A band saw's free wheel turns on this axle, which itself stands still in a sliding block and can be tilted slightly so that the blade tracks.

Distances are along the axle from the block's front face, forward positive:
- Blade's middle at 48 mm; it pulls sideways with 13 kN.
- Two taper roller bearings 30208 (bore 40): the rear cone's back at 30, the front cone's back at 94. A tab washer MB 8 and a lock nut KM 8 set their play.
- A shaft seal for a 55 mm diameter runs from 21.5 to 29.5.
- The hub cap leaves room up to 111.
- The block's slot is 45 mm wide, 49 mm long in the direction of the pull, and open to -96.
- A 16 mm pin crosses the slot at -12.5, square to the pull; the axle tilts on it.
- Two M12 screws push on the axle from both sides at -84, along the pull.
- Grease inside, coolant outside. 400 a year.

The highest bending is at the pin: 13 kN x 60.5 mm = 0.79 kN m. A shank of 44.95 mm, which the 45 mm slot just guides, carries it at about 96 MPa with the 16 mm pin hole taken off. The hole lies on the neutral axis, so it costs little. C45 bears that easily.

The axle is turned, 203 mm long. In front of the shank a 55 mm collar gives the seal its track and the rear cone its shoulder at 30. From there the seat is ground to 39.99 mm, so the front cone can slide when the nut sets the bearings. A relief groove at the shoulder lets the grinding wheel run out. The end is threaded M40 x 1.5 from 92 to 107, with a 6 mm keyway for the washer's tab, and stays 4 mm short of the cap.

In the slot's long direction the shank has 2 mm on each side, enough to tilt by over 1°.

The model, in build123d:

```python
"""Idler axle."""

from collections import namedtuple
from build123d import *

RIGHT = (1, 0, 0)
BACK = (0, 1, 0)
HERE = Location()
CUT = Mode.SUBTRACT
POINT = 0.3
HUB_TOP = 94
AXLE_D = 40
AXLE_ROOT = 44.95
PIVOT_Z = -12.5
TENSION_BOSS = (40, -96)


def aimed(point, way, at=HERE):
    """The place whose z runs along way."""
    return at * Plane(point, x_dir=RIGHT if abs(way[0]) < 1e-9 else BACK, z_dir=way).location


def outlined(plane, outline):
    """A sketch of corners (u, v) or (u, v, radius)."""
    with BuildSketch(plane) as sketch:
        Polygon(*[corner[:2] for corner in outline], align=None)
        for u, v, radius in [corner for corner in outline if len(corner) == 3]:
            fillet(sketch.vertices().sort_by_distance((u, v, 0))[0], radius)
    return sketch.sketch


def oblong(u, v, radius=0):
    return [(a, b, radius)[: 3 if radius else 2] for a, b in ((u[0], v[0]), (u[1], v[0]), (u[1], v[1]), (u[0], v[1]))]


def turned(profile, at=HERE, mode=Mode.ADD):
    """A profile of (diameter, z) or (diameter, z, radius), revolved about the z of at."""
    place = Plane(at)
    section = outlined(Plane(place.origin, x_dir=place.x_dir, z_dir=-place.y_dir), [(d / 2, *rest) for d, *rest in profile])
    revolve(section, Axis(place.origin, place.z_dir), mode=mode)


def groove(floor, span, mouth):
    turned(oblong((floor, mouth), span), mode=CUT)


def keyway(wide, floor, span, mode=CUT, high=20):
    """A round-ended keyseat on the +y side of a shaft along z."""
    with BuildSketch(Plane.XZ.offset(-floor)) as sketch:
        with Locations((0, sum(span) / 2)):
            SlotOverall(span[1] - span[0], wide, rotation=90)
    extrude(sketch.sketch, high, dir=BACK, mode=mode)


Bore = namedtuple("Bore", "at d depth tap pitch tap_depth reamed flat", defaults=[0, 0, 0, False, False])


def bored(*holes):
    for hole in holes:
        d, depth = (hole.d - 0.2, hole.depth + 1) if hole.reamed else (hole.d, hole.depth)
        mouth, step = (hole.d, hole.depth) if hole.reamed else (hole.tap, hole.tap_depth)
        upper = [(mouth, 0), (mouth, -step), (d, -step)] if mouth else [(d, 0)]
        turned([(0, 0), *upper, (d, -depth), (0, -depth - POINT * d * (not hole.flat))], hole.at, CUT)


TAPER_Z = 30
PIVOT_D = 16
AXLE_TOP = HUB_TOP + 13
AXLE_SEAT = AXLE_D - 0.01
AXLE_COLLAR = (55, 12)
AXLE_FRONT = [(AXLE_D - 3, AXLE_TOP), (AXLE_SEAT, AXLE_TOP - 1.5), (AXLE_SEAT, TAPER_Z), (AXLE_COLLAR[0] - 2, TAPER_Z), (AXLE_COLLAR[0], TAPER_Z - 2), AXLE_COLLAR]
AXLE_REAR = [(AXLE_ROOT - 2, TENSION_BOSS[1]), (AXLE_ROOT, TENSION_BOSS[1] + 1), (AXLE_ROOT, AXLE_COLLAR[1], 3)]
AXLE_RELIEF = (39.4, (TAPER_Z, TAPER_Z + 2))
TAB_KEYWAY = (6, 17.5, (HUB_TOP - 5, AXLE_TOP + 5))
AXLE_PIVOT = Bore(aimed((0, AXLE_ROOT / 2, PIVOT_Z), BACK), PIVOT_D, AXLE_ROOT + 1, reamed=True)

with BuildPart() as piece:
    turned([(0, AXLE_TOP), *AXLE_FRONT, *AXLE_REAR[::-1], (0, TENSION_BOSS[1])])
    groove(*AXLE_RELIEF, AXLE_ROOT)
    keyway(*TAB_KEYWAY)
    bored(AXLE_PIVOT)

result = piece.part
```
